A vacuum chamber for crystal growth, 480 mm in outside diameter, is pumped through a box-shaped duct, and this part closes the duct's top. Measured from the chamber's vertical axis, the duct's end plate begins at 665 mm and the axis of an ion pump's 152.4 mm port tube stands at 455 mm; the side walls are 10 mm thick and 280 mm apart over their outer faces, with a stiffening rib outside each. The pump weighs 95 kg and rests on four jack blocks with feet of 70 × 25 mm, centred 135 mm along the duct and 118 mm across it from the pump's axis, while air presses with 0.1 MPa against 5e-11 mbar inside; the duct is baked at 200 °C for up to two weeks, and 12 are needed a year.

Air on a flat wall sets the thickness. The part is a 10 mm plate of 304L, which welds well and stands the bake, and laser cutting gives its whole outline.

It lies on the upper edges of the side walls and spans 260 mm between their inner faces. Taken as a strip fixed at both walls, it sees 0.1 × 260² / (2 × 10²) = 34 MPa at the welded edges. At 5 mm this would be 135 MPa, above the yield of 304L at bake temperature, which is near 120 MPa.

The plate is 463 × 280 mm. One end is hollowed to a radius of 240.1 mm, which leaves 0.1 mm to the chamber for the weld. The pump's hole is 152.6 mm, 0.1 mm clear of the tube all round, and its centre is 210 mm from the straight end.

The jack blocks reach to 130.5 mm from the middle, just over the side walls, so the pump's weight hardly bends the plate.

CAD program (CadQuery, mm):

```python
"""Duct top.

Origin: the middle of the straight end's lower edge, with +x toward the chamber.
DUCT_X, PUMP_X and duct_meets_shell() count from the chamber's axis instead.
"""

from math import sqrt
import cadquery as cq

CF160_TUBE = 152.4
WELD_GAP = 0.2
CHAMBER_R = 240
DUCT_X = -665
DUCT_W = 280
DUCT_WALL = 10
PUMP_X = -455


def duct_meets_shell():
    """The x at which the inner faces of the duct's sides touch the shell."""
    return -sqrt(CHAMBER_R**2 - (DUCT_W / 2 - DUCT_WALL) ** 2)


def holes(d, x):
    """A round cutter through the plate, centred at that x."""
    return cq.Workplane("XY").moveTo(x, 0).circle(d / 2).extrude(DUCT_WALL)


pump_port = True

part = (
    cq.Workplane("XY")
    .box(round(duct_meets_shell() - DUCT_X), DUCT_W, DUCT_WALL, centered=(False, True, False))
    .cut(holes(2 * CHAMBER_R + WELD_GAP, -DUCT_X))
)
if pump_port:
    part = part.cut(holes(CF160_TUBE + WELD_GAP, PUMP_X - DUCT_X))

result = part
```
